The battery bay of an outdoor patrol robot is open underneath. Please close it against splashes and thrown stones with something a mechanic can take off from below. It carries no load but its own.

Measure from the bay's centre, with z = 0 at the underside of the two frame rails. The rails are 30 mm wide, run fore and aft, and are centred at x = ±85. Each has two M6 threaded inserts, at y = ±140, whose heads are 13 mm across and stand 1 mm proud below. The hull's sides begin at x = ±190, and the bulkheads' inner faces lie at y = ±175. Nothing, screw heads included, may hang below z = −10, for the sake of ground clearance. We build 100 robots a year.

This is a cover, so a flat sheet is enough: 2 mm 5052-H32, laser-cut and anodised against wet and road salt. A folded tray would be stiffer, but it would use up ground clearance and hold water.

The sheet measures 374 x 340 mm. That leaves 3 mm to each hull side and 5 mm to each bulkhead face, so it goes up without catching and lets water drain at the edges. Corners are rounded to 10 mm for the mechanic's hands.

Four 6.6 mm holes match the M6 inserts at x = ±85, y = ±140. The sheet bears on the inserts' heads, so its upper face lies at z = −1 and its lower face at −3. Low button heads then stay within the limit. The sheet overhangs the screws by 102 mm at each side, which is acceptable because nothing rests on it.

The part in CadQuery (millimetres):

```python
"""Belly plate. The bay's centre lies at y = 470 here, and the undersides of the frame rails at z = 160."""

import cadquery as cq

SIDES = (-1, 1)
CLEAR = {3: 3.4, 4: 4.5, 5: 5.5, 6: 6.6, 8: 9, 10: 11}


def corners_of(w, h):
    return [(i * w / 2, j * h / 2) for j in SIDES for i in SIDES]


WAIST_Y = 470
WELL_X = 190
TUBE = 30
KEEL_X = 85
KEEL_Z = 175
BAY = 350
BELLY_SCREWS = [(x, WAIST_Y + y) for x, y in corners_of(2 * KEEL_X, 280)]
BELLY_PLATE_Z = KEEL_Z - TUBE / 2 - 3  # under the heads of its rivet nuts
thickness = 2

result = (
    cq.Workplane("XY", origin=(0, WAIST_Y, BELLY_PLATE_Z))
    .rect(2 * WELL_X - 6, BAY - 10)
    .extrude(thickness)
    .edges("|Z")
    .fillet(10)
    .faces(">Z")
    .workplane(origin=(0, 0, 0))
    .pushPoints(BELLY_SCREWS)
    .hole(CLEAR[6])
)
```
